Please design the adjusting screw that loads a friction pad against a spindle. It serves two joints per machine, 160 a year in all.

Both housings have an M30 x 1.5 thread, 18.5 mm long in one and 13 mm in the other. A 7 mm lock nut goes on outside. From the spindle's surface outward, the housing's thread lies between 10.3 and 28.8 mm in the first joint, and between 7.8 and 20.8 mm in the second.

The pad is 25.2 mm across, with its back at 14 mm. On it stands a stack of disc springs, 25 mm outside and 12.2 inside, that must be 25.2 mm long to give its 5,700 N. The pad's 12 mm stem ends at 50 mm, and the fitter takes the setting as right when screw and stem are flush. The screw mustn't touch the spindle. It is turned with an open-ended spanner, in a hall with coolant mist.

The screw has to be a thread, a spring housing and a guide for the pad at once, so it is hollow. Its bore is 25.3 mm, 0.1 over the pad, and 37.2 mm deep. With the nose 2 mm off the spindle, the bore's floor lies 39.2 mm out, exactly where a stack of 25.2 mm on the pad's back ends. The length of 48 mm brings the outer end flush with the stem at 50.

The springs push on the floor and the housing holds the thread, so the thin wall between them is in tension. Under the thread it has about 120 mm2, which gives 48 MPa, easy for C45.

The spanner flats are 24 mm apart. That is less than the bore, so they are cut only in the last 8 mm, where the end is solid but for the stem's 12.2 mm hole. The part is bored and threaded from bar, parted off and milled for the flats, then zinc-plated against the mist.

CAD program (CadQuery, mm):

```python
"""Drag screw. Its hollow nose, at z = 0, holds the pad and the disc springs; the pad's stem passes through its end."""

import cadquery as cq

M30F_D = 30
DRAG_L = 48
DRAG_GAP = 2
DRAG_PAD = (25.2, 14)
DRAG_FLATS = (24, 8)
DRAG_SPRING = (12.2, 25, 25.2)
DRAG_BORE = (DRAG_PAD[0] + 0.1, DRAG_PAD[1] + DRAG_SPRING[2] - DRAG_GAP)

guide, (flats, high) = DRAG_SPRING[0], DRAG_FLATS
outline = [
    (DRAG_BORE[0] / 2, 0.4),
    (DRAG_BORE[0] / 2 + 0.4, 0),
    (M30F_D / 2 - 1, 0),
    (M30F_D / 2, 1),
    (M30F_D / 2, DRAG_L - 1),
    (M30F_D / 2 - 1, DRAG_L),
    (guide / 2, DRAG_L),
    (guide / 2, DRAG_BORE[1]),
    (DRAG_BORE[0] / 2, DRAG_BORE[1]),
]
screw = cq.Workplane("XZ").polyline(outline).close().revolve(360, (0, 0), (0, 1))

sides = (
    cq.Workplane("XY", origin=(0, 0, DRAG_L))
    .rarray(1, flats + M30F_D, 1, 2)
    .rect(M30F_D, M30F_D)
    .extrude(-high)
)

result = screw.cut(sides)
```
